We need the upper half of a battery backup unit's case: 50,000 a year, fire-retardant, overall height under 200. Datum: desk z = 0, rear y = 0, centre x = 0.

Lower half: rim at z = 91, 148 × 278, lips 1.2 thick, 2.5 high, at x ±71.5 to ±72.7, y 12 to 128 and 150 to 266. Columns end at z = 134, x ±57, y 51 and 268; 4.2 screws project 12.

Main board, 1.6 thick, parts down at z = 164. Holes for 2.9 screws: (−45, 42.5), (−5, 42.5), (62, 60), (−61, 137), (61, 178), (−61, 201), (24, 201). Port board, likewise at z = 168.6, 2.2 screws: (3.2, 15), (31, 32.5).

Batteries: x ±65.1, y 165 to 259, top z = 158, with 10 thick foam pads at x ±32.6, y 232.5. A rear drop puts 280 N behind each top, reachable only through board notches beyond x ±58, y 158.5 to 172.5.

Bezel: 4.4 holes at x ±28, y 271, z 167 to 169.5. Rear panel: 128.7 wide at z = 91, top at z = 168.45; tongue, y 2.65 to 6.45. Air enters at the sides.

Everything that this half carries hangs from the roof, so all bosses and ribs point down, along the mould's pull. The material is ABS V0 with 2.5 walls; slides form the side air slots. The roof is crowned to a radius of 800 and peaks at z = 178.

Four posts, 8 across at their ends, meet the columns at z = 134 and take the case screws. Nine drafted bosses carry the two boards, and five plain rests back the main board between its screws.

The hard part is the 280 N behind each battery. Only a narrow notch is free, so one wall 4.3 thick reaches down to z = 147. Above the battery a 3 rib and a 1.5 brace box it to the roof and side wall, and its root has a radius of 1. It grows to 4.8 at the roof, nearly twice the case wall, and will leave a visible sink mark on the roof and the side. Its strength is to be tested.

Further ribs squeeze the foam by 3.3, a third, and stop the batteries after 1.3 if the case is upset.

The part in CadQuery (millimetres):

```python
"""Upper shell."""

from math import radians, tan
import cadquery as cq

WIDTH, HEIGHT = 148, 178
SHELL_L = 278
SEAM_Z, LEAN, CROWN_R, CORNER_R, EDGE_R = 91, 3, 800, 4, 3.5
WALL, RIB, PLAY, DRAFT = 2.5, 1.2, 0.15, 0.6
SLOPE = tan(radians(DRAFT))
FOOT_H = 3
OPENING_W, OPENING_Z = 129, (8, 168.6)
GROOVE_Y = 6.6
LIP_H, LIPS = 2.5, ((12, 128), (150, 266))
POSTS = [(x, y) for x in (-57, 57) for y in (51, 268)]
POST_Z = 134
PEG_X, PEG_Y, PEG_D, LUG_Z, LUG_W = 28, 271, 4, (10, 167), 14
VENT_W, VENT_PITCH, VENT_COUNT, VENT_L, VENT_Y, VENT_Z = 2.2, 6, 12, 36, 122, (52, 130)
PILOT = {2.2: 1.75, 2.9: 2.3, 4.2: 3.4}  # holes for thread-forming screws
BATTERY_W, BATTERY_L, BATTERY_H, BATTERY_Y, BATTERY_Z = 65, 94, 151, 165, 7
BATTERY_X = (-32.6, 32.6)
BAY_Z = (28, 147)
BAY_PLAY = 0.7
BAY_LEAD = (2, 5)
BAY_RIBS = (-42, -14, 14, 42)
BAY_TOP = BATTERY_Z + BATTERY_H + 1.3
PAD, PAD_Y, PAD_SQUEEZE, REAR_STOP = (44, 40, 10), 232.5, 3.3, (60, 160, 171)
STOP_RIB, STOP_WEB, STOP_ROOT_R = 3, 1.5, 1
BOARD_T = 1.6
MAIN_Y = (38, 206)
MAIN_Z = 164
MAIN_SCREWS = [(-45, 42.5), (-5, 42.5), (62, 60), (-61, 137), (61, 178), (-61, 201), (24, 201)]
MAIN_RESTS = [(32.5, 43), (48, 104), (48, 133), (12, 119.5), (46, 152)]
PORT_Z = OPENING_Z[1]
PORT_SCREWS = [(3.2, 15), (31, 32.5)]


def block(x0, x1, y0, y1, z0, z1):
    center = ((x0 + x1) / 2, (y0 + y1) / 2, (z0 + z1) / 2)
    return cq.Workplane("XY", origin=center).box(abs(x1 - x0), abs(y1 - y0), abs(z1 - z0))


def cone(x, y, r0, r1, z0, z1):
    direction = cq.Vector(0, 0, 1 if z1 > z0 else -1)
    return cq.Solid.makeCone(r0, r1, abs(z1 - z0), cq.Vector(x, y, z0), direction)


def boss(x, y, d, root, tip):
    """A drafted round, d across at its tip."""
    return cone(x, y, d / 2 + abs(tip - root) * SLOPE, d / 2, root, tip)


def point(x, y, d, base, tip):
    """A lead-in: a cone that narrows from d across at its base, 35 degrees a side."""
    return cone(x, y, d / 2, d / 2 - 0.7 * abs(tip - base), base, tip)


def rib(x, y, w, l, root, tip):
    """A drafted block, w by l at its tip."""
    grow = 2 * abs(tip - root) * SLOPE
    plane = cq.Plane(origin=(x, y, root), xDir=(1, 0, 0), normal=(0, 0, 1 if tip > root else -1))
    return cq.Workplane(plane).rect(w + grow, l + grow).extrude(abs(tip - root), taper=DRAFT)


def section(inset, y0, y1):
    """The case from y0 to y1: leaning sides, flat floor, crowned roof."""
    side = [(WIDTH / 2 - inset - abs(z - SEAM_Z) * tan(radians(LEAN)), z) for z in (FOOT_H + inset, SEAM_Z, HEIGHT + 1)]
    rear = cq.Workplane("XZ", origin=(0, y0, 0))
    crown = rear.center(0, HEIGHT - CROWN_R).circle(CROWN_R - inset).extrude(y0 - y1)
    return (
        cq.Workplane("XZ", origin=(0, y0, 0))
        .polyline(side + [(-x, z) for x, z in side[::-1]])
        .close()
        .extrude(y0 - y1)
        .intersect(crown)
        .edges("|Y")
        .filter(lambda e: abs(e.Center().z - SEAM_Z) > 1)
        .fillet(CORNER_R - inset)
    )


def slab(y0, y1, flare=False):
    """All between y0 and y1 at the seam, drafted toward floor and roof. With flare the front face leans outward."""
    lean = HEIGHT * SLOPE
    far = y1 + lean if flare else y1 - lean
    return (
        cq.Workplane("YZ")
        .polyline([
            (y0, SEAM_Z),
            (y0 + lean, SEAM_Z - HEIGHT),
            (far, SEAM_Z - HEIGHT),
            (y1, SEAM_Z),
            (far, SEAM_Z + HEIGHT),
            (y0 + lean, SEAM_Z + HEIGHT),
        ])
        .close()
        .extrude(WIDTH, both=True)
    )


def hull(inset, y0, y1, flare=False):
    return section(inset, y0, y1 + 2).intersect(slab(y0, y1, flare))


def opening(y0, y1):
    """The rear opening that the panel fills."""
    side = [(OPENING_W / 2 - abs(z - SEAM_Z) * SLOPE, z) for z in (OPENING_Z[0], SEAM_Z, OPENING_Z[1])]
    return (
        cq.Workplane("XZ", origin=(0, y1, 0))
        .polyline(side + [(-x, z) for x, z in side[::-1]])
        .close()
        .extrude(y1 - y0)
    )


def room():
    """The inside of both shells, with the panel's groove; it runs out at both ends."""
    return (
        hull(WALL, WALL, GROOVE_Y)
        .union(hull(WALL, GROOVE_Y + RIB, SHELL_L + 60))
        .union(opening(-60, 12))
    )


def skin():
    return (
        hull(0, 0, SHELL_L, flare=True)
        .intersect(block(-WIDTH, WIDTH, -10, SHELL_L + 10, SEAM_Z, HEIGHT + 10))
        .edges()
        .filter(lambda e: e.BoundingBox().ymax < WALL and abs(e.Center().z - SEAM_Z) > 1)
        .fillet(EDGE_R)
        .cut(room())
    )


def bay(seat, mouth):
    """The room of both batteries in the ribs of the shell, with a lead-in at its mouth."""
    (flare, lead), depth = BAY_LEAD, abs(mouth - seat)
    w, l = 2 * BATTERY_X[1] + BATTERY_W + 2 * BAY_PLAY, BATTERY_L + 2 * BAY_PLAY
    grow = (depth - lead) * SLOPE
    return (
        cq.Workplane("XY", origin=(0, BATTERY_Y + BATTERY_L / 2, seat))
        .rect(w, l)
        .workplane(offset=-(depth - lead))
        .rect(w + 2 * grow, l + 2 * grow)
        .workplane(offset=-(lead + 0.5))
        .rect(w + 2 * flare, l + 2 * flare)
        .loft(ruled=True)
    )


def side_vents(z):  # air inlets
    return (
        cq.Workplane("YZ", origin=(0, VENT_Y, z))
        .rarray(VENT_PITCH, 1, VENT_COUNT, 1)
        .slot2D(VENT_L, VENT_W, 90)
        .extrude(WIDTH, both=True)
    )


def roof_z(x):
    return HEIGHT - x * x / (2 * CROWN_R)


seats = [(*at, MAIN_Z + BOARD_T, 2.9) for at in MAIN_SCREWS] + [(*at, PORT_Z + BOARD_T, 2.2) for at in PORT_SCREWS]
(stop_x, stop_y0, stop_y1), front_y = REAR_STOP, BATTERY_Y + BATTERY_L - 3.5
stop_t = BATTERY_Y - BAY_PLAY - stop_y0
pocket = bay(BAY_TOP, BAY_Z[1]).faces(">Z").edges("<Y").fillet(STOP_ROOT_R)

part = cq.Workplane("XY")
for s in (-1, 1):  # ribs that fence the batteries' tops, and take their weight when the case is upset
    for y in (MAIN_Y[1] + 3.5, front_y):
        part = part.union(rib(s * 42, y, 68, RIB, HEIGHT, BAY_Z[1]))
    part = part.union(rib(s * (stop_x + STOP_RIB / 2), (stop_y0 + stop_y1) / 2, STOP_RIB, stop_y1 - stop_y0, HEIGHT, BAY_Z[1]))
    for y, t in ((stop_y0 + stop_t / 2, stop_t), (stop_y1 - STOP_WEB / 2, STOP_WEB)):
        part = part.union(rib(s * (stop_x + WIDTH / 2) / 2, y, WIDTH / 2 - stop_x, t, HEIGHT, BAY_Z[1]))
for x in BAY_RIBS:
    part = part.union(rib(x, front_y + 5, RIB, 10, HEIGHT, BAY_Z[1]))
part = part.cut(pocket)
for x, y in POSTS:
    part = part.union(boss(x, y, 8, HEIGHT, POST_Z))
    part = part.union(rib(x * 1.2, y, abs(x) * 0.4, RIB, HEIGHT, MAIN_Z + 4))
for x, y, z, d in seats:
    part = part.union(boss(x, y, d + 3.1, HEIGHT, z))
for x, y in MAIN_RESTS:
    part = part.union(boss(x, y, 2.5, HEIGHT, MAIN_Z + BOARD_T))
for x in BATTERY_X:  # ribs that carry the battery pads
    for dx in (-14, 0, 14):
        part = part.union(rib(x + dx, PAD_Y, 1.5, PAD[1] - 4, HEIGHT, BATTERY_Z + BATTERY_H + PAD[2] - PAD_SQUEEZE))
for x in (-PEG_X, PEG_X):  # bezel pegs
    part = part.union(rib(x, PEG_Y, LUG_W, 1.5, HEIGHT, LUG_Z[1] + WALL + PLAY))
    part = part.union(boss(x, PEG_Y, PEG_D, HEIGHT, LUG_Z[1]))
    part = part.union(point(x, PEG_Y, PEG_D, LUG_Z[1], LUG_Z[1] - 2))
part = part.intersect(hull(WALL / 2, 0, SHELL_L))
part = part.union(skin())
for s in (-1, 1):
    for y0, y1 in LIPS:
        part = part.cut(block(s * (WIDTH / 2 - 2 * WALL), s * (WIDTH / 2 - WALL + RIB + PLAY), y0 - 0.5, y1 + 0.5, SEAM_Z, SEAM_Z + LIP_H + 0.3))
for x, y in POSTS:
    part = part.cut(boss(x, y, PILOT[4.2] - 0.6, POST_Z, roof_z(x) - WALL - 3))
    part = part.cut(point(x, y, 5, POST_Z, POST_Z + 1.5))
for x, y, z, d in seats:
    part = part.cut(boss(x, y, PILOT[d] - 0.1, z, roof_z(x) - 1.7))
part = part.cut(side_vents(VENT_Z[1]))

result = part
```
